A flat battery stands on its long edge on a robot's deck and gets lifted out by hand to charge. Design the rail that runs under it and stops it sliding endways.

Heights are from the deck's top, lengths from the cradle's middle. The battery is 82 mm long, 12 mm thick and weighs 75 g, with 6 mm corner radii. Its lower edge rests at 9 mm, level with the floors of two clips that grip its sides. The clips are 3 mm thick and cross the rail at ±21.5 mm. Each has a slot 3.3 mm wide, open below and closed at 4.5 mm, and is held down to the deck. The deck is 3 mm thick, with a slot 74.3 x 3.3 mm for the rail.

A cable plug enters one end of the battery. It is 15 mm high, centred at 25 mm. Indoor use; 50,000 a year.

The deck's slot and the clips' slots both suit a 3 mm sheet on edge, so the rail is laser-cut plywood, painted black.

A tab 74 mm long fills the deck's thickness and keeps the rail straight. At ±21.5 mm the rail is notched from above down to 4.5 mm, where the clips' slots end. The two halve together, and the clips hold the rail down, so it needs no fastening of its own. Under each notch 7.5 mm of depth remains, counting the tab.

The battery lies in a pocket 82.8 mm long, with 0.4 mm at each end. The pocket's lower corners have a 5 mm radius, inside the battery's 6 mm. A horn 3.5 mm wide at each end stops endways sliding. The plug's lower edge is at 17.5 mm, so the horns end at 16 mm, with their tops rounded for the battery's way in.

CAD program (build123d, mm):

```python
"""Cradle rail, drawn lying flat: +y is up on the robot, and y = 0 is the deck's top."""

from build123d import *

PLY, SLOT_PLAY = 3, 0.3
CELL_L = 82
RAIL_H = 9
RAIL_TAB = 74
CLIP_X = 21.5


def both(*points):
    return [(s * x, y) for x, y in points for s in (-1, 1)]


end, horn = CELL_L / 2 + 0.4, 7
with BuildPart() as rail:
    with BuildSketch() as outline:
        Rectangle(2 * end + 7, RAIL_H + horn, align=(Align.CENTER, Align.MIN))
        with Locations((0, RAIL_H)):
            RectangleRounded(2 * end, 20, 5, align=(Align.CENTER, Align.MIN), mode=Mode.SUBTRACT)
        fillet(outline.vertices().group_by(Axis.Y)[-1], 1.2)
        Rectangle(RAIL_TAB, PLY, align=(Align.CENTER, Align.MAX))
        with Locations(*both((CLIP_X, RAIL_H / 2))):
            Rectangle(PLY + SLOT_PLAY, RAIL_H, align=(Align.CENTER, Align.MIN), mode=Mode.SUBTRACT)
    extrude(amount=PLY / 2, both=True)

result = rail.part
```
